Under a transformer's coils lie two long fans, front and rear. Each draws air from below and blows it up into the coils' ducts. This part closes the gap between the frame and a fan, so that the fan doesn't draw its own jet back in.

- Datum: the middle of the lower clamp's side wall, a flat vertical steel face.
- The fan's sheet-metal tongue runs parallel to the wall. Its fold, hollow toward the wall, lies about 86 mm out, at 103 to 106 mm above the clamp's underside.
- The fan's end plates have their inner faces 667 mm to each side, and begin 46 mm out from the wall.
- Four gussets, 6 mm thick, stand on the wall at 161 and 379 mm to each side. At this height they reach 57.5 mm out.
- The fan is pushed in horizontally toward the wall, centred within 1 mm, and must come out again without this part being touched.
- Load: air pressure and transport jolts only.
- Make 300 a year.

The gap to close is about 86 mm wide and over 1.3 m long, and the fan must still slide in and out. A flat shelf fixed to the frame does it, with its free edge standing in the hollow of the fan's tongue without touching. It is 3 mm S235, laser-cut, welded to the clamp's wall and painted with it.

The shelf is 84 mm deep. That leaves a slit of about 2 mm at the tongue.

Its length of 1326 mm leaves 4 mm to each of the fan's end plates, well over the 1 mm by which the fan may stand off centre. The two outer corners are cut back by 25 mm, so that the end plates find their way past as the fan is pushed home.

Four slots, 8 mm wide and 58 mm deep, let the shelf pass over the gussets. They leave 1 mm on each side, a gap that a weld can bridge.

CAD program (build123d, mm):

```python
"""Air baffle. Closes the gap from the lower clamp's leg, on y = 0, to the fan's tongue: the fan draws from below it, and the ducts open above it."""

from build123d import *

BASE_H = 48
FOOT_T = 30
FRAME_Y = 160
FRAME_Z0 = BASE_H + FOOT_T
LOWER_H = 162
SHELF_Z = FRAME_Z0 + LOWER_H
BRACKET_W = 66
SHELF_T = 10
GUSSET_T = 6
GUSSET_NOSE = 8
LOWER_GUSSET_L = 71
GUSSET_HEEL = 12
GUSSET_FOOT = (60, 22)
FIT_UP = 1
PITCH = 540
BLOCK_X = 131
FAN_X = 667
BAFFLE_W, BAFFLE_T, BAFFLE_Z, BAFFLE_PLAY, BAFFLE_CORNER = 84, 3, 181, 4, 25  # play: to the fan's end plates
PHASES = (-PITCH, 0, PITCH)
BOTH = (-1, 1)
HALF_TURNS = (Rot(0, 0, 0), Rot(0, 0, 180))
CORNERS = [(x, turn, s) for x in PHASES for turn in HALF_TURNS[::-1] for s in BOTH]  # four to a coil, the front pair first
GUSSETS = [Pos(x, 0) * turn * Pos(s * (BLOCK_X + (BRACKET_W - GUSSET_T) / 2), FRAME_Y) for x, turn, s in CORNERS]
FRONT_CORNERS, REAR_CORNERS = ([k for k in range(12) if k % 4 // 2 == side] for side in (0, 1))
GUSSET_X = [GUSSETS[k].position.X for k in REAR_CORNERS]

heel = FRAME_Z0 - GUSSET_FOOT[1]
reach = GUSSET_HEEL + (LOWER_GUSSET_L - GUSSET_HEEL) * (BAFFLE_Z + BAFFLE_T - heel) / (SHELF_Z - SHELF_T - GUSSET_NOSE - heel)
with BuildPart() as piece:
    with BuildSketch() as outline:
        Rectangle(2 * (FAN_X - BAFFLE_PLAY), BAFFLE_W, align=(Align.CENTER, Align.MIN))
        chamfer(outline.vertices().group_by(Axis.Y)[-1], BAFFLE_CORNER)
        with Locations(*[(x, 0) for x in GUSSET_X[1:-1]]):
            Rectangle(GUSSET_T + 2 * FIT_UP, 2 * round(reach + FIT_UP), mode=Mode.SUBTRACT)
    extrude(amount=BAFFLE_T)

result = piece.part
```
